An ROV's auxiliary camera is held by a single stud, so that a crew with cold, wet hands can take it off on deck. The stud passes from behind through a 5.5 mm hole in a 2 mm upright of painted stainless steel and screws into an M5 thread, 12 mm deep, in the camera's acetal back. It draws that back flat against the upright. A cable gland of 12 mm diameter lies 16 mm below the stud's axis and stands 13 mm out from the camera's back. The camera is light, and the gland keeps it from turning, so the stud only clamps. It is used in fresh and salt water. One per vehicle makes 600 a year.

Fingers have to find and turn this stud beside a cable gland, so its head is a long handle. It is 11 mm across and 33 mm long. Its end stands 35 mm from the camera's back and the gland's at 13 mm, which leaves 22 mm free to grip. Between the two there is a gap of 4.5 mm.

I turn it from 316 stainless steel and leave it bare. Aluminium would keep this long head light, high up on the vehicle, and clamping in acetal asks for no more strength. But it does not suit salt water: turning the head wears through anodising and paint, and bare aluminium against the larger stainless upright then corrodes, first at the thin neck. In stainless steel the stud weighs 26 g instead of 9 g, and the vehicle's trim has to allow for the difference.

The M5 stem is 12 mm long. The upright takes 2 mm, so 10 mm enters the plastic and cannot bottom in the 12 mm hole. A 3.8 mm neck at the head lies within the sheet, so the head seats flat. A slot in the end takes a screwdriver when the stud has stuck.

CAD program (CadQuery, mm):

```python
"""Camera clamp stud, of 316 stainless steel. It draws the camera's back against the upright.

z = 0 is the head's seat on the upright, 2 mm behind the camera's back; the stem points to -z, into the camera.
"""

import cadquery as cq

STUD_D = 11
STUD_L = 33
SLOT_W, SLOT_DEPTH = 1.5, 1.4  # for a screwdriver

stem = (
    cq.Workplane("XY", origin=(0, 0, -12))
    .circle(5 / 2)
    .extrude(10.5)
    .faces("<Z")
    .edges()
    .chamfer(0.6)
    .faces(">Z")
    .workplane()
    .circle(3.8 / 2)
    .extrude(1.5)
)

stud = (
    cq.Workplane("XY")
    .circle(STUD_D / 2)
    .extrude(STUD_L)
    .faces("<Z")
    .edges()
    .chamfer(0.3)
    .faces(">Z")
    .edges()
    .chamfer(1)
    .union(stem)
    .cut(
        cq.Workplane("XY", origin=(0, 0, STUD_L))
        .rect(2 * STUD_D, SLOT_W)
        .extrude(-SLOT_DEPTH)
    )
)

result = stud
```
